This is a hobby servo's central body, 39 x 20 mm, 200,000 a year. From the middle of the servo's underside, covers meet it at z 21.8 and z 2 (3.6 beyond x ±15.4), on four 2 mm screws at x ±17.3, y ±7.7. Below z 20.6 hang a 17 mm motor, 16 long, at x -9, with a 4.6 mm boss, M1.6 holes at y ±5.5 and a pinion to z 24, and an 11 mm square potentiometer, 6 high, at x 9.5, with a 4.5 mm nose, 1.4 high, and a 3 mm shaft upward. A circuit board seats at z 4.3; a 4.9 x 2.7 mm lead sleeve leaves at +x, z 3.6. Gear pins of 1.5 mm start at x -1, z 21.1 and x -9, z 25.2. On the first, a 13.6 mm gear meets the pinion at z 22.5 to 23.5. On the second turns a gear with a 7.2 mm hollow from z 23.9 up and a hub inside it from z 27.3. Round the potentiometer's shaft turns the output gear's 5.48 mm bore, z 24 to 27.1, pushing with 65 N. Glow fuel and 60 C occur.

Motor, potentiometer and gears hang from or stand on one level, so I make a deck 1.4 mm thick with its underside at z 20.6 and mould it in one with the walls. Glass-filled nylon stands the fuel and is stiff enough for the pins. Walls of 1.2 mm leave 17.3 mm for the 17 mm motor.

The second pin stands over the pinion, so a hood bridges it, open toward the gear. The mould's core reaches through the deck to form that opening. A 5.4 mm stub carries the output gear with 0.08 mm of play, because nylon swells in damp; at 65 N over about 2.5 mm of length it sees 4.8 MPa.

The potentiometer is gripped by four ribs and held up by two hooks with 0.3 mm barbs. Openings in the deck above the barbs let the mould form them without slides. The screw holes are cored from both ends, which keeps the long cores short. A lip 1 mm high locates the upper cover.

The model, in FreeCAD:

```python
"""Middle case."""

import math

import FreeCAD as App
import Part
from FreeCAD import Vector

LENGTH = 39
WIDTH = 20
CORNER = 2
DRAFT, EDGE = 0.5, 0.5
WALL, LEAD_IN, BREAK = 1.2, 0.3, 0.2
PLAY, SNUG, PILOT = 0.1, 0.06, 0.03  # on each side: where mouldings only meet, where they locate each other, and round motor and potentiometer
BASE_SEAM, END_SEAM, TOP_SEAM, SEAM_BREAK = 2, 3.6, 21.8, 0.15
NOTCH_X = 15.4
SCREW_X, SCREW_Y, POST_R = 17.3, 7.7, 2.1
SCREW_CLEAR = 2.2
DECK_UNDER, DECK_TOP, LIP_TOP, LIP_W = 20.6, 22, 22.8, 0.95
RIB = 0.9
ROOT = 0.3
CRADLE_H = 7
LEDGE_X, LEDGE_Y = (2, 9.5), 7.8  # the board's seat
OUTPUT_X = 9.5
STAGES = [dict(module=0.4, pinion=10, wheel=30),  # the two slow stages have stouter teeth
          dict(module=0.5, pinion=10, wheel=32)]
PIN_D = 1.5
PIN_BOSS_D = 3.6
PIN_SEAT = PIN_D - 0.01
CENTRE_PIN_Z = 21.1
OUTER_PIN_Z = 25.2
HUB_TOP = 22.4
HOOD_D, HOOD_ROOM, HOOD_TOP, HOOD_POST, HOOD_CUT = 6.6, 24.4, 25.6, 27.2, 0.7  # the first gear slides in past the cut with 0.5 on each side
BOSS_D = 6.2
BOSS_TOP = 23.9
STUB_D = 5.4
STUB_TOP = 26.8
STUB_BORE = 3.3
MOTOR_D = 17
MOTOR_L = 16
NOSE_D = 4.6
MOTOR_SCREW_Y = 5.5
MOTOR_SCREW_CLEAR = 1.9
POT_W = 11
POT_H = 6
POT_NOSE_D = 4.5
POT_NOSE_H = 1.4
KEY_PITCH, KEY_H, KEY_GRIP = 7, 5, 0.03  # four ribs grip the square body, which sets mid-track at neutral
HOOK_W, HOOK_T, HOOK_BARB, HOOK_RAMP, HOOK_WINDOW = 3, 0.8, 0.3, 1, 1.1  # two hooks keep it under the deck
MOTOR_STANDOFF = 0.3
SLEEVE_W = 4.9
SLEEVE_H = 2.7
SLEEVE_CORNER = 0.6
SLEEVE_SQUEEZE = 0.1  # on each side, in the closed case
SLOPE = math.tan(math.radians(DRAFT))
CENTRE_X = OUTPUT_X - STAGES[1]["module"] * (STAGES[1]["pinion"] + STAGES[1]["wheel"]) / 2
MOTOR_X = CENTRE_X - STAGES[0]["module"] * (STAGES[0]["pinion"] + STAGES[0]["wheel"]) / 2
CATCH_Z = DECK_UNDER - POT_H - PLAY
BOARD_TOP = DECK_UNDER - MOTOR_L - MOTOR_STANDOFF
CORNERS = [(sx * SCREW_X, sy * SCREW_Y) for sx in (1, -1) for sy in (1, -1)]
MOTOR_SCREWS = [(MOTOR_X, s * MOTOR_SCREW_Y) for s in (1, -1)]


def lean(z):
    """How far the drafted case walls have leaned in at height z."""
    return (z - BASE_SEAM) * SLOPE


def edges_at(shape, z):
    return [e for e in shape.Edges
            if abs(e.CenterOfMass.z - z) < 1e-3 and all(abs(v.Point.z - z) < 1e-3 for v in e.Vertexes)]


def outline(arcs):
    """A closed wire of three-point arcs and the lines between them."""
    edges = []
    for arc, following in zip(arcs, arcs[1:] + arcs[:1]):
        edges.append(Part.Arc(*arc).toShape())
        if arc[2].distanceToPoint(following[0]) > 1e-6:
            edges.append(Part.makeLine(arc[2], following[0]))
    return Part.Wire(edges)


def rectangle(x, y, z, length, width):
    """A rectangle centred on x, y."""
    a, b = length / 2, width / 2
    return Part.makePolygon([Vector(x + i * a, y + j * b, z) for i, j in ((-1, -1), (1, -1), (1, 1), (-1, 1), (-1, -1))])


def drafted_box(x, y, z, length, width, height, slope=SLOPE):
    """A box on a centred rectangle, widening upward by slope on each side."""
    grow = 2 * height * slope
    return Part.makeLoft([rectangle(x, y, z, length, width),
                          rectangle(x, y, z + height, length + grow, width + grow)], True, True)


def slot(x, y, z, length, width):
    """A slot along y, centred on x, y."""
    r = width / 2
    h = length / 2 - r
    return outline([[Vector(x + r, y + h, z), Vector(x, y + h + r, z), Vector(x - r, y + h, z)],
                    [Vector(x - r, y - h, z), Vector(x, y - h - r, z), Vector(x + r, y - h, z)]])


def case_outline(z):
    """The outside of the case at height z."""
    x, y, r = LENGTH / 2 - CORNER, WIDTH / 2 - CORNER, CORNER - lean(z)
    arcs = []
    for cx, cy, turn in ((x, y, 0), (-x, y, 90), (-x, -y, 180), (x, -y, 270)):
        angles = [math.radians(turn + a) for a in (0, 45, 90)]
        arcs.append([Vector(cx + r * math.cos(a), cy + r * math.sin(a), z) for a in angles])
    return outline(arcs)


def room_outline(z, inset=0):
    """The inside of the case at height z, round the four screw posts."""
    wall, post = WALL + lean(z) + inset, POST_R + lean(z) + inset
    r = 0.4
    # centres of the two roundings beside a post, and the directions in which they meet it
    x, y = LENGTH / 2 - wall - r, WIDTH / 2 - wall - r
    dx, dy = min(x - SCREW_X, 0), min(y - SCREW_Y, 0)
    reach = post + r
    across, along = math.sqrt(reach ** 2 - dx ** 2), math.sqrt(reach ** 2 - dy ** 2)
    screw = Vector(SCREW_X, SCREW_Y, 0)
    end, side = Vector(x, SCREW_Y - across, 0), Vector(SCREW_X - along, y, 0)
    u, v = Vector(-dx / reach, across / reach, 0), Vector(along / reach, -dy / reach, 0)
    ex, ey = Vector(1, 0, 0), Vector(0, 1, 0)
    quarter = [[end + ex * r, end + (ex + u).normalize() * r, end + u * r],
               [screw - u * post, screw - (u + v).normalize() * post, screw - v * post],
               [side + v * r, side + (ey + v).normalize() * r, side + ey * r]]
    arcs = []
    for sx, sy in ((1, 1), (-1, 1), (-1, -1), (1, -1)):
        turned = [[Vector(sx * p.x, sy * p.y, z) for p in arc] for arc in quarter]
        if sx * sy < 0:
            turned = [arc[::-1] for arc in turned[::-1]]
        arcs += turned
    return outline(arcs)


def sleeve_window():
    """The opening for the lead sleeve, half in the middle case and half in the cover."""
    width, height = SLEEVE_W - 2 * SLEEVE_SQUEEZE, SLEEVE_H - 2 * SLEEVE_SQUEEZE
    window = Part.makeBox(LENGTH, width, height, Vector(LENGTH / 2 - 2 * WALL, -width / 2, END_SEAM - height / 2))
    return window.makeFillet(SLEEVE_CORNER - SLEEVE_SQUEEZE, [e for e in window.Edges if abs(e.Length - LENGTH) < 1e-3])


def pinion_room():
    """The pilot for the motor's nose and the room for its pinion, open toward the first gear."""
    height = HOOD_ROOM - DECK_UNDER
    length = HOOD_D / 2 - HOOD_CUT + LEAD_IN
    pilot = Part.makeCone(NOSE_D / 2 + PILOT, NOSE_D / 2 + PILOT - height * SLOPE, height, Vector(MOTOR_X, 0, DECK_UNDER))
    opening = drafted_box(MOTOR_X + HOOD_CUT + length / 2, 0, DECK_UNDER, length, HOOD_D + LEAD_IN, height, -SLOPE)
    return pilot.fuse(opening).removeSplitter()


def hook_windows():
    """The openings in the deck over the two barbs, and the room from there down to each barb's catch."""
    arm, taper = POT_W / 2 + SNUG, (DECK_TOP - CATCH_Z) * SLOPE
    return [drafted_box(OUTPUT_X + s * (arm - HOOK_WINDOW / 2), 0, CATCH_Z,
                        HOOK_WINDOW, HOOK_W + 2 * (PLAY + taper), DECK_TOP - CATCH_Z) for s in (1, -1)]


def pot_holder():
    """Under the deck: four ribs from the side walls that clock the potentiometer, and two hooks that snap under it."""
    side, arm, tip = POT_W / 2, POT_W / 2 + SNUG, CATCH_Z - LEAD_IN - HOOK_RAMP
    profile = [(arm, DECK_UNDER), (arm, CATCH_Z), (side - HOOK_BARB, CATCH_Z), (side - HOOK_BARB + 0.01, CATCH_Z - LEAD_IN), (arm + PLAY, tip),
               (arm + HOOK_T - 0.02, tip), (arm + HOOK_T + PLAY, DECK_UNDER)]
    width = drafted_box(0, 0, tip, 2 * LENGTH, HOOK_W, DECK_UNDER - tip)
    holder = []
    for s in (1, -1):
        points = [Vector(OUTPUT_X + s * x, -HOOK_W, z) for x, z in profile]
        hook = Part.Face(Part.makePolygon(points + points[:1])).extrude(Vector(0, 2 * HOOK_W, 0))
        holder.append(hook.common(width))
    # the ribs' lead-in
    key_z, reach = DECK_UNDER - KEY_H, KEY_PITCH / 2 + RIB
    low, rise = POT_W / 2 + EDGE, 3 * EDGE
    high = low - rise / math.tan(math.radians(60))
    points = [Vector(OUTPUT_X - reach, y, z) for y, z in ((-low, key_z), (low, key_z), (high, key_z + rise), (-high, key_z + rise))]
    lead_in = Part.Face(Part.makePolygon(points + points[:1])).extrude(Vector(2 * reach, 0, 0))
    length, grow = WIDTH - POT_W + 2 * (KEY_GRIP - KEY_H * SLOPE), 2 * KEY_H * SLOPE
    for sx in (1, -1):
        for sy in (1, -1):
            x, y = OUTPUT_X + sx * KEY_PITCH / 2, sy * WIDTH / 2
            rib = Part.makeLoft([slot(x, y, key_z, length, RIB), slot(x, y, DECK_UNDER, length + grow, RIB + grow)], True, True)
            holder.append(rib.cut(lead_in))
    return holder


def motor_cradle():
    """The wall that locates the motor toward the first gear, where the pilot is open."""
    cradle = MOTOR_D / 2 + PILOT
    outer = cradle + 2 * WALL - 0.1
    z, taper = DECK_UNDER - CRADLE_H, CRADLE_H * SLOPE
    body = Part.makeCone(outer - taper, outer, CRADLE_H, Vector(MOTOR_X - WALL, 0, z))
    body = body.common(drafted_box(MOTOR_X + cradle, 0, z, cradle - 2 * taper, WIDTH - 2 * taper, CRADLE_H))
    body = body.cut(Part.makeCone(cradle + taper, cradle, CRADLE_H, Vector(MOTOR_X, 0, z)))
    return body.cut(Part.makeCone(cradle + taper + LEAD_IN, cradle + taper - LEAD_IN * SLOPE, LEAD_IN, Vector(MOTOR_X, 0, z)))


def motor_room():
    """The hollow of the middle case: electronics bay, motor cradle, board ledges, potentiometer holder, and the passages up through the deck."""
    room = Part.makeLoft([room_outline(BASE_SEAM), room_outline(DECK_UNDER)], True, True)
    room = room.makeFillet(ROOT, edges_at(room, DECK_UNDER))
    room = room.cut(motor_cradle())
    for x in LEDGE_X:
        for s in (1, -1):
            room = room.cut(drafted_box(x, s * (LEDGE_Y + WALL), BOARD_TOP, RIB, 2 * WALL, DECK_UNDER - BOARD_TOP))
    for piece in pot_holder():
        room = room.cut(piece)
    passages = hook_windows() + [pinion_room()]
    output = Vector(OUTPUT_X, 0, DECK_UNDER)
    passages.append(Part.makeCone(POT_NOSE_D / 2 + SNUG, POT_NOSE_D / 2 + PILOT, POT_NOSE_H + BREAK, output))
    passages.append(Part.makeCone(STUB_BORE / 2 + (STUB_TOP - DECK_UNDER) * SLOPE, STUB_BORE / 2, STUB_TOP - DECK_UNDER, output))
    for x, d in ((MOTOR_X, NOSE_D), (OUTPUT_X, POT_NOSE_D)):
        passages.append(Part.makeCone(d / 2 + LEAD_IN, d / 2, LEAD_IN, Vector(x, 0, DECK_UNDER)))
    passages.append(Part.makeCone(STUB_BORE / 2 + EDGE, STUB_BORE / 2, EDGE, output + Vector(0, 0, POT_NOSE_H + BREAK)))
    for x, y in MOTOR_SCREWS:
        passages.append(Part.makeCylinder(MOTOR_SCREW_CLEAR / 2, DECK_TOP - DECK_UNDER, Vector(x, y, DECK_UNDER)))
    return room.multiFuse(passages).removeSplitter()


waist = (END_SEAM + TOP_SEAM) / 2
case = Part.makeLoft([case_outline(BASE_SEAM), case_outline(TOP_SEAM)], True, True)
case = case.makeChamfer(SEAM_BREAK, edges_at(case, TOP_SEAM))
# the lip that locates the upper case, and the deck inside it
lip = Part.Face(room_outline(TOP_SEAM, SNUG)).extrude(Vector(0, 0, LIP_TOP - TOP_SEAM))
lip = lip.makeChamfer(LEAD_IN, edges_at(lip, LIP_TOP))
case = case.fuse(lip).removeSplitter()
case = case.cut(Part.Face(room_outline(DECK_TOP, SNUG + LIP_W)).extrude(Vector(0, 0, LIP_TOP - DECK_TOP)))
rib_length = WIDTH - 4 * WALL + LEAD_IN
case = case.fuse(Part.makeBox(RIB, rib_length, LIP_TOP - DECK_TOP - LEAD_IN, Vector(OUTPUT_X - RIB / 2, -rib_length / 2, DECK_TOP)))
# hood over the motor pinion, hub for the centre pin, stub for the output gear
for x, d, top in ((MOTOR_X, HOOD_D, HOOD_TOP), (MOTOR_X, PIN_BOSS_D, HOOD_POST), (CENTRE_X, PIN_BOSS_D, HUB_TOP), (OUTPUT_X, BOSS_D, BOSS_TOP)):
    case = case.fuse(Part.makeCone(d / 2 + (top - DECK_TOP) * SLOPE, d / 2, top - DECK_TOP, Vector(x, 0, DECK_TOP)))
case = case.fuse(Part.makeCylinder(STUB_D / 2, STUB_TOP - BOSS_TOP, Vector(OUTPUT_X, 0, BOSS_TOP))).removeSplitter()
case = case.makeChamfer(LEAD_IN, edges_at(case, STUB_TOP))
case = case.makeFillet(ROOT, edges_at(case, HOOD_TOP))
case = case.cut(motor_room())
for x, mouth, floor in ((MOTOR_X, HOOD_POST, OUTER_PIN_Z), (CENTRE_X, HUB_TOP, CENTRE_PIN_Z)):
    sink = PIN_D / 2 + BREAK
    case = case.cut(Part.makeCylinder(PIN_SEAT / 2, mouth - floor, Vector(x, 0, floor)))
    case = case.cut(Part.makeCone(0, sink, sink, Vector(x, 0, mouth - sink)))
# stepped lower seam, sleeve window, and screw holes cored from both ends
for s in (1, -1):
    for x, length, width in ((NOTCH_X + LENGTH / 4, LENGTH / 2, 2 * WIDTH), (NOTCH_X, 2 * RIB, WIDTH - 2 * WALL + PLAY)):
        case = case.cut(Part.makeBox(length, width, END_SEAM, Vector(s * x - length / 2, -width / 2, 0)))
case = case.cut(sleeve_window())
for x, y in CORNERS:
    for way in (1, -1):
        case = case.cut(Part.makeCone(SCREW_CLEAR / 2, SCREW_CLEAR / 2 + (TOP_SEAM - waist) * SLOPE, TOP_SEAM - waist,
                                      Vector(x, y, waist), Vector(0, 0, way)))

result = case.removeSplitter()
Part.show(result)
```
